Wire storage baskets in two sizes have a top rail that is open at the back, so packets could slip out behind. One guard should close the back of both sizes.

- The basket's floor rim and a second rim 22 mm above it are 5 mm stainless wire. Their back runs are 430 or 445 mm long between the side runs' centres, and straight but for a 7.5 mm bend at each corner.
- The guard goes inside these two runs and touches both, so that it can be resistance welded.
- The gap above the second rim may be 30 mm at most. The guard must stay below the top rail, 63 mm above the floor rim.
- Nothing may stick out under the floor rim.
- Goods lean on it with about 20 N.
- It is washed with the basket, and hands touch it.
- 12,000 a year.

An upside-down U of wire can do this with two legs and four welds. It is 304 stainless, 5 mm like the rims, so that it welds evenly to them and washes as well as they do. It is bent on the CNC wire bender and polished after welding.

The top bar's centre stands 53 mm above the floor rim's. That leaves 26 mm clear over the second rim and keeps the bar under the top rail. The legs end 2.5 mm below the floor rim's centre, flush with its underside.

The legs are 380 mm apart, which fits inside the shorter basket's back as well as the longer one's, so one piece serves both. Beside each leg the back stays open above the second rim, 20 mm wide in the shorter basket and 27.5 mm in the longer, against the 30 mm allowed. Legs only 295 mm apart would leave 62.5 and 70 mm. The bends have a 7.5 mm radius, 1.5 times the wire.

With 20 N on the top bar, each leg bends over the 31 mm above the second rim: 10 × 31 / 12.3 = 25 MPa. The bar itself bends more. With the 20 N in its middle, and the legs' hold on its ends left out, it sees 20 × 380 / 4 / 12.3 = 154 MPa. Even annealed 304 yields only at about 210 MPa, so both hold.

The part in CadQuery (millimetres):

```python
"""Back guard."""

import cadquery as cq

WIRE, WIRE_BEND = 5, 1.5  # the bends' radius, in diameters
BACK_GUARD = 53
BACK_GUARD_SPAN = 380


def guard_path(span, height):
    r = WIRE_BEND * WIRE
    return (
        cq.Workplane("XZ")
        .moveTo(-span / 2, -WIRE / 2)
        .lineTo(-span / 2, height - r)
        .tangentArcPoint((r, r))
        .lineTo(span / 2 - r, height)
        .tangentArcPoint((r, -r))
        .lineTo(span / 2, -WIRE / 2)
    )


path = guard_path(BACK_GUARD_SPAN, BACK_GUARD)
d = WIRE

result = (
    cq.Workplane("XY", origin=(-BACK_GUARD_SPAN / 2, 0, -WIRE / 2))
    .circle(d / 2)
    .sweep(path)
)
```
